Design the underside of a small round housing on top of a drone's mast. It holds a satellite receiver with a compass, which must point to the nose. Datum: centre of the mast's upper end, z up, nose towards -y.

- Mast: tube, 18 mm inside. In it stands a cable liner, 13.6 mm outside, flush with the mast's end, with a slot 3.4 wide and 10 deep on the nose side.
- Receiver board: 48 mm square, 1.6 thick, four 2.6 mm holes on a 40 mm square, and a 3.2 mm locating hole at (0, -20). Its lead comes up through the liner.
- Dome above: 81 mm inside, rim level with the mast's end. Its bosses come down onto the board and take 2.2 x 9.5 tapping screws from below, at present of blackened steel.
- About 5 N in a hard landing.
- No magnetic material; rain, sun. 80 a year.

Direction matters most here. A key 3 mm wide stands in the bore and reaches 9 mm down into the liner's slot, and a 2.5 mm peg fits the board's locating hole. Together they allow only one position, so nobody has to sight the compass by eye.

PA12 is non-magnetic, and printing it from powder forms key, peg and posts in one piece.

The floor is a disc 80.4 mm across and 2 mm thick, 0.3 mm clear of the dome all round. Below it a spigot, 17.6 mm outside and 14 mm long, is glued into the mast; its 14 mm bore passes over the liner and lets the lead through.

Four posts hold the board 3.5 mm above the floor. The screws run up through posts and board into the dome, so the same four clamp all three parts. Their heads sink into 2 mm counterbores, and the underside stays flat.

The screws are of A4 stainless steel, in the same 2.2 x 9.5 size, instead of blackened steel. That is magnetic, and all four pass through the compass's own board, where they could turn its reading away from the nose. A4 is softer than hardened steel, but hard enough to cut its thread in the dome's plastic bosses. The holes and counterbores stay the same.

The part in CadQuery (millimetres):

```python
"""Puck base."""

import cadquery as cq

CLEAR = {2: 2.4, 2.2: 2.6, 2.5: 2.9, 2.9: 3.4, 3: 3.4, 4: 4.5, 5: 5.5}  # clearance holes
BOARD_T = 1.6
MAST_D = 20
MAST_WALL = 1
FOOT_SPIGOT = 14
FOOT_BORE = 14
PUCK_D = 84
PUCK_WALL = 1.5
PUCK_FLOOR = 2
PUCK_SCREWS = 40
PUCK_POST = 3.5
KEY_W, KEY_L, PEG_D = 3, 9, 2.5  # turn the compass to the nose

MAST_BORE = MAST_D - 2 * MAST_WALL

screws = cq.Workplane("XY").rarray(PUCK_SCREWS, PUCK_SCREWS, 2, 2)

spigot = (
    cq.Workplane("XY")
    .circle((MAST_BORE - 0.4) / 2)
    .extrude(-FOOT_SPIGOT)
    .faces("<Z")
    .edges()
    .chamfer(0.5)
)
key = cq.Workplane("XY", origin=(0, -FOOT_BORE / 2 - 0.5, -KEY_L)).box(
    KEY_W, 2, KEY_L + PUCK_FLOOR, centered=(True, False, False)
)
peg = (
    cq.Workplane("XY")
    .center(0, -PUCK_SCREWS / 2)
    .circle(PEG_D / 2)
    .extrude(PUCK_FLOOR + PUCK_POST + BOARD_T)
)

base = (
    cq.Workplane("XY")
    .circle((PUCK_D - 2 * PUCK_WALL - 0.6) / 2)
    .extrude(PUCK_FLOOR)
    .union(spigot)
    .union(screws.circle(6.5 / 2).extrude(PUCK_FLOOR + PUCK_POST))
    .cut(
        cq.Workplane("XY", origin=(0, 0, -FOOT_SPIGOT))
        .circle(FOOT_BORE / 2)
        .extrude(FOOT_SPIGOT + PUCK_FLOOR)
    )
    # screws of A4 stainless steel, for the compass's sake
    .cut(screws.circle(CLEAR[2.2] / 2).extrude(PUCK_FLOOR + PUCK_POST))
    .cut(screws.circle(4.8 / 2).extrude(2))
    .union(key)
    .union(peg)
)

result = base
```
